Where three silicone wires enter the plug of a drone motor's lead, this piece closes the back, keeps them in line with their pins and gives the fingers a hold. It slides over the plug's neck, 15.4 mm across and 7 mm long, up to a collar of 19.6 mm; the wires are 4.3 mm thick on a 7.2 mm circle at 120 degrees, and the sleeve that bunches them begins 15 mm behind the collar. Resin behind the pins takes the wires' pull, the surroundings are wet with farm chemicals, and 40,000 are needed a year.

A cup 12 mm long covers the neck and ends 3 mm before the wires' sleeve. It is moulded in V0 glass-filled nylon in a plain two-plate mould, parted at the open end, with 0.6 degrees of draft and no slides.

The bore is 15.6 mm at its mouth, 0.1 mm clear of the neck all round, which is room for adhesive. The side wall is about 1.5 mm thick, 1.3 mm under the flutes, and the floor 1.5 mm. Three 4.7 mm holes in the floor let the wires through with 0.2 mm round each and guide them straight to their pins.

Twelve shallow flutes, 0.2 mm deep, give grip on the 18.5 mm outside. A 19.3 mm cuff thickens the open edge and nearly matches the collar it meets. The rear face is dished by 1.2 mm.

The model, in CadQuery:

```python
"""Plug cap, measured from its rear face; the open end, at z = 12, meets the plug's collar."""

from math import radians, tan
import cadquery as cq

EDGE = 0.3  # broken edges
LEAD_IN = 0.5  # slopes of dish and cuff, and rounded corners
DRAFT = 1.5
CORE_WIRE_D = 4.3
REAR_D = 18.5
REAR_L = 12
CUFF_D, CUFF_L = 19.3, 2
FLUTES, FLUTE_D, FLUTE_DEEP, DISH_D, DISH_H = 12, 4, 0.2, 15, 1.2
PLUG_WALL = 1.5
PLUG_DRAFT = 0.6
NECK_D = 15.4
CONTACT_PCD = 7.2
SLIP = 0.1


def lean(height, angle=DRAFT):
    """How far a drafted wall moves over its height."""
    return height * tan(radians(angle))


floor, cuff = DISH_H + PLUG_WALL, REAR_L - CUFF_L
section = (
    cq.Sketch()
    .polygon([
        (0, DISH_H), (DISH_D / 2 - LEAD_IN, DISH_H), (DISH_D / 2, 0), (REAR_D / 2 - lean(cuff, PLUG_DRAFT), 0), (REAR_D / 2, cuff - LEAD_IN),
        (CUFF_D / 2 - lean(CUFF_L, PLUG_DRAFT), cuff), (CUFF_D / 2, REAR_L),
        (NECK_D / 2 + SLIP, REAR_L), (NECK_D / 2 + SLIP - lean(REAR_L - floor, PLUG_DRAFT), floor), (0, floor), (0, DISH_H),
    ])
    .vertices(cq.selectors.BoxSelector((1, -1, -1), (CUFF_D, cuff - CUFF_L, 1)))
    .fillet(LEAD_IN)
)
cap = (
    cq.Workplane("XZ")
    .placeSketch(section)
    .revolve(360, (0, 0, 0), (0, 1, 0))
    .faces(">Z")
    .edges(cq.selectors.RadiusNthSelector(0))
    .chamfer(EDGE)
)

# finger flutes
flutes = (
    cq.Workplane("XY")
    .polarArray(REAR_D / 2 + FLUTE_D / 2 - FLUTE_DEEP - lean(cuff, PLUG_DRAFT), 180 / FLUTES, 360, FLUTES)
    .circle(FLUTE_D / 2)
    .extrude(cuff - 2, taper=PLUG_DRAFT)
)

result = (
    cap.cut(flutes)
    .copyWorkplane(cq.Workplane("XY", origin=(0, 0, REAR_L)))
    .polarArray(CONTACT_PCD / 2, 0, 360, 3)
    .hole(CORE_WIRE_D + 4 * SLIP)
)
```
